- Lines the cable way through the centre of a robot's turning base and keeps reducer grease off the cables. It stands still while the parts round it turn.
- Datum: the floor of a recess in the iron deck, z upward. Below it is a 70 H7 bore, 18 mm deep.
- A lip seal for a 68 mm shaft sits in the turning part at z 96 to 104. It is lowered over the tube at assembly and turns at up to 18 rpm.
- Room: 88 mm across up to z 31, then a gear sleeve of 72 mm bore turns round it up to z 78. Above the seal the hole is 72 mm wide.
- Two 13 mm cable bundles and their plugs need 58 mm clear. They twist and rub at both ends.
- 300 a year.

The seal fixes the outside at 68 mm, and a 3 mm wall leaves a 62 mm bore for the plugs. The seal lip rubs on the tube, so I turn it from C45 steel tube and grind the seal track.

The foot is ground to 70.06 mm over most of its 16 mm length. In a 70 H7 bore that gives 0.03 to 0.06 mm of interference, which holds the tube and closes the joint to grease without screws. A 2 mm taper starts it straight. A 76 mm collar, 3 mm thick, lands on the datum and sets the height.

The tube ends at z 108, with its full diameter up to z 104, so the whole seal runs on the ground track. The tapered top is there to let the lip slide on without being cut. A seal for a 68 mm shaft wants a lead-in down to 64 mm, and a top of 66 mm would fall 2 mm short of that, so the taper starts at z 104 and reaches 64 mm at z 108. Both ends of the bore are opened out, because the cables rub there. Plain cones would leave corners that chafe them: the top has a 1 mm radius in place of a cone, which just fits the wall that the taper leaves, the corners of the bottom cone are rounded by 1 mm, and both ends are polished, the taper too. The steel is only oiled.

CAD program (FreeCAD, mm):

```python
"""Cable tube."""

import math
import FreeCAD as App
import Part
from FreeCAD import Vector

PRESS = 0.06
TUBE_D, TUBE_BORE, TUBE_SEAT, TUBE_COLLAR, TUBE_HIGH = 68, 62, (70, 16), (76, 3), 108
TUBE_TAPER, TUBE_EDGE = (64, 4), 1  # the lip seal's lead-in: end diameter, height; radius of the edges that the cables rub on, polished
CABLE_TUBE_PROFILE = [(TUBE_BORE / 2 + 1.5, -TUBE_SEAT[1], TUBE_EDGE), (TUBE_SEAT[0] / 2 - 0.5, -TUBE_SEAT[1]), ((TUBE_SEAT[0] + PRESS) / 2, 2 - TUBE_SEAT[1]), ((TUBE_SEAT[0] + PRESS) / 2, 0),
                      (TUBE_COLLAR[0] / 2, 0), (TUBE_COLLAR[0] / 2, TUBE_COLLAR[1]), (TUBE_D / 2, TUBE_COLLAR[1]), (TUBE_D / 2, TUBE_HIGH - TUBE_TAPER[1]), (TUBE_TAPER[0] / 2, TUBE_HIGH),
                      (TUBE_BORE / 2, TUBE_HIGH, TUBE_EDGE), (TUBE_BORE / 2, 3 - TUBE_SEAT[1], TUBE_EDGE)]


def sketch(corners):
    """A face inside corners (x, z, radius), drawn in the XZ plane."""
    points = [Vector(c[0], 0, c[1]) for c in corners]
    bends = []
    for k, corner in enumerate(corners):
        tip = points[k]
        if len(corner) < 3:
            bends.append((tip, tip, tip))
            continue
        into = (tip - points[k - 1]).normalize()
        out = (points[(k + 1) % len(points)] - tip).normalize()
        turn = into.getAngle(out)
        inward = (out - into).normalize()
        r = corner[2]
        run = r * math.tan(turn / 2)
        bends.append((tip - into * run, tip + inward * (r / math.cos(turn / 2) - r), tip + out * run))
    edges = []
    for (start, middle, end), (following, _, _) in zip(bends, bends[1:] + bends[:1]):
        if (end - start).Length > 1e-6:
            edges.append(Part.Arc(start, middle, end).toShape())
        if (following - end).Length > 1e-6:
            edges.append(Part.LineSegment(end, following).toShape())
    return Part.Face(Part.Wire(edges))


def turned(profile):
    """Revolves corners (radius, z, fillet) about z."""
    return sketch(profile).revolve(Vector(0, 0, 0), Vector(0, 0, 1), 360)


profile = CABLE_TUBE_PROFILE

result = turned(profile)
Part.show(result)
```
